- Job: press a soft seal round three leads against a bulkhead, so that a pull on the leads doesn't reach their terminals.
- Datum: axis of the 27 mm bore in front of the bulkhead. The bore is 4.5 mm deep before a tube of the same bore begins; screw heads may reach into the tube.
- Leads: three of 3.4 mm, side by side at −5, 0 and +5 mm, 6.5 mm below the axis.
- Seal: round-ended flange, 20.4 × 12.4 mm, centred 4.8 mm below the axis. It stands 0.3 mm out of its recess and must be pressed flush.
- Bulkhead: two M3 threads, 5 mm above the axis and 5 mm to each side.
- The leads carry up to 50.4 V and may rub on the part as the aircraft shakes.
- It is threaded on before the leads get their ends.
- 800 a year.

The part has to push on a seal that lies to one side of its screws, and must not cut into live leads. Acetal insulates and is smooth against silicone. Every edge runs straight through, so the plate is laser-cut from 3 mm sheet and needs no tool.

- **Outline:** a disc of 26.6 mm leaves 0.2 mm all round in the bore. The seal's flange reaches 12.5 mm from the axis, so the disc covers its whole edge.
- **Lead slot:** the three leads measure 13.4 × 3.4 mm together. One slot of 14.2 × 4.2 mm clears them by 0.4 mm on each side, and the flange is far too big to pull through.
- **Thickness:** the seal's far edge lies 16 mm below the screws. The plate must hold it down over that distance, so it is 3 mm thick, which leaves 1.5 mm of the bore's depth.
- **Screw holes:** 3.4 mm, with 4.5 mm of material out to the rim.

The part in build123d (millimetres):

```python
"""Gland plate."""

from build123d import *

TUBE_Z = 17
M3_CLEAR = 3.4
LEAD_Z = 10.5
GLAND_D = 26.6
GLAND_T = 3
GLAND_SLOT = (14.2, 4.2)
GLAND_YS = (-5, 5)
GLAND_Z = 22


def gland_plan():
    with BuildSketch(mode=Mode.PRIVATE) as plan:
        Circle(GLAND_D / 2)
        with Locations((0, LEAD_Z - TUBE_Z)):
            SlotOverall(*GLAND_SLOT, mode=Mode.SUBTRACT)
        with Locations(*[(y, GLAND_Z - TUBE_Z) for y in GLAND_YS]):
            Circle(M3_CLEAR / 2, mode=Mode.SUBTRACT)
    return plan.sketch


with BuildPart() as plate:
    extrude(gland_plan(), GLAND_T, dir=(0, 0, 1))

result = plate.part
```
